A carbon propeller is held on a drone motor by two M3 screws, and its hub must not be crushed or split by them. Design the piece between screw heads and hub.

Datum: the hub's top face, on the rotor's axis.

- The hub is 31 mm across and 7 mm thick, with screw holes 9 mm to each side of the axis.
- A 3.96 mm pilot on the motor's shaft stands 2 mm above the hub and centres the parts.
- Screw heads are 5.7 mm across. Each screw clamps with about 1 kN.
- Lift pulls the propeller up against this piece: 125 N at worst.
- It turns at up to 4,700 rpm, so it must be balanced.
- Crews take it off for transport. 480 a year.

Directly under two screw heads, 2 kN would press on some 35 mm² of carbon: nearly 60 MPa. A disc 2.5 mm thick spreads each load at about 45 degrees, to a circle 10.7 mm across: some 160 mm² for both, about 12 MPa. Only a rigid disc would use the full 724 mm² under it and come down to 3 MPa. The 125 N of lift adds little to that.

I turn the disc from 6061-T6 bar, 31 mm across and 2.5 mm thick. That is thick enough to cut the pressure under the heads to about a fifth, and slightly more than the pilot's 2 mm, so the shaft does not stand proud.

The 4 mm bore fits the pilot and is turned in the same setting as the rim, so the disc runs true. The two 3.4 mm holes lie opposite each other at 9 mm radius, which keeps it balanced.

The upper edge has a 0.8 mm chamfer, kinder to fingers when the propeller is changed. The lower edge stays full, to meet the hub's rim without a groove; the screws' load does not reach that far.

The model, in FreeCAD:

```python
"""Propeller washer."""

import math

import FreeCAD as App
import Part
from FreeCAD import Vector

CLEAR = {2: 2.4, 2.5: 2.9, 3: 3.4, 4: 4.5}


def polar(r, angle):
    return r * math.cos(math.radians(angle)), r * math.sin(math.radians(angle))


def ring_of(d, count, first=0):
    return [polar(d / 2, first + k * 360 / count) for k in range(count)]


PROP_PILOT = 4
PROP_HOLES = ring_of(18, 2)
WASHER_D = 31
WASHER_T = 2.5
WASHER_CHAMFER = 0.8


def drill(shape, points, d, depth):
    return shape.cut([Part.makeCylinder(d / 2, depth, Vector(x, y, 0)) for x, y in points])


washer = Part.makeCylinder(WASHER_D / 2, WASHER_T)
top_rim = [e for e in washer.Edges if abs(e.CenterOfMass.z - WASHER_T) < 1e-6]
washer = washer.makeChamfer(WASHER_CHAMFER, top_rim)
washer = drill(washer, [(0, 0)], PROP_PILOT, WASHER_T)
washer = drill(washer, PROP_HOLES, CLEAR[3], WASHER_T)

result = washer
Part.show(result)
```
